A black toy robot wears a round green button in the middle of its chest, a fixed ornament that children will press and pick at, and whose colour must not wear off. The ABS chest wall is 3.5 mm thick there and has a 9.9 mm hole; behind it, a recess 12.2 mm across and 0.8 mm deep opens to the inside, where 3 mm more are free, and the button should stand about 2 mm out of the chest. We need 100,000 a year for indoor play.

Picking fingers pull outward, so the button goes in from behind and a flange holds it even if the glue fails. The flange is 12 mm across and 1.1 mm thick, and lies in the recess against the back of the wall.

The knob is 9.8 mm across, which leaves 0.05 mm all round in the hole. It rises 5.6 mm from the flange: 3.5 mm through the wall and 2.1 mm proud. Its top is domed, so there is no edge to catch.

It is injection moulded in green ABS. The colour goes right through, and ABS bonds well to the ABS chest. The knob is hollow from behind, with about 1.3 mm at the side and 1.6 mm at the crown, because a solid one would sink at the visible top. A hollow that ended in a straight cone would leave about 2.2 mm at the dome's shoulder, and that can still sink where it shows. So the hollow has one more corner there, 2.6 mm from the axis and 3.4 mm above the flange's front face; the dome is nowhere thicker than 1.8 mm. The gate sits on the flange, where the chest hides its mark.

CAD program (CadQuery, mm):

```python
"""Chest button."""

import cadquery as cq

FLANGE_W = 1.1
FLANGE_T = 1.1
BUTTON_D = 9.8
BUTTON_SEAT = 22.4
BUTTON_TOP = 28
d = BUTTON_D
high = BUTTON_TOP - BUTTON_SEAT
crown = 2.8

r, hollow = d / 2, d / 2 - 1.3
knob = (
    cq.Workplane("XZ")
    .moveTo(r - 0.1, high - crown)
    .lineTo(r, 0)
    .lineTo(r + FLANGE_W, 0)
    .lineTo(r + FLANGE_W, -FLANGE_T)
    .lineTo(hollow, -FLANGE_T)
    # The hollow has a corner under the dome's shoulder, which keeps the wall even
    .lineTo(hollow - 0.15, high - crown - 0.8)
    .lineTo(hollow - 1, high - 2.2)
    .lineTo(0, high - 1.6)
    .lineTo(0, high)
    .spline(
        [(r * 0.7, high - crown * 0.36), (r - 0.1, high - crown)],
        tangents=[(1, 0), (0.35, -1)],
        includeCurrent=True,
    )
    .close()
    .revolve(360, (0, 0), (0, 1))
)

result = knob
```
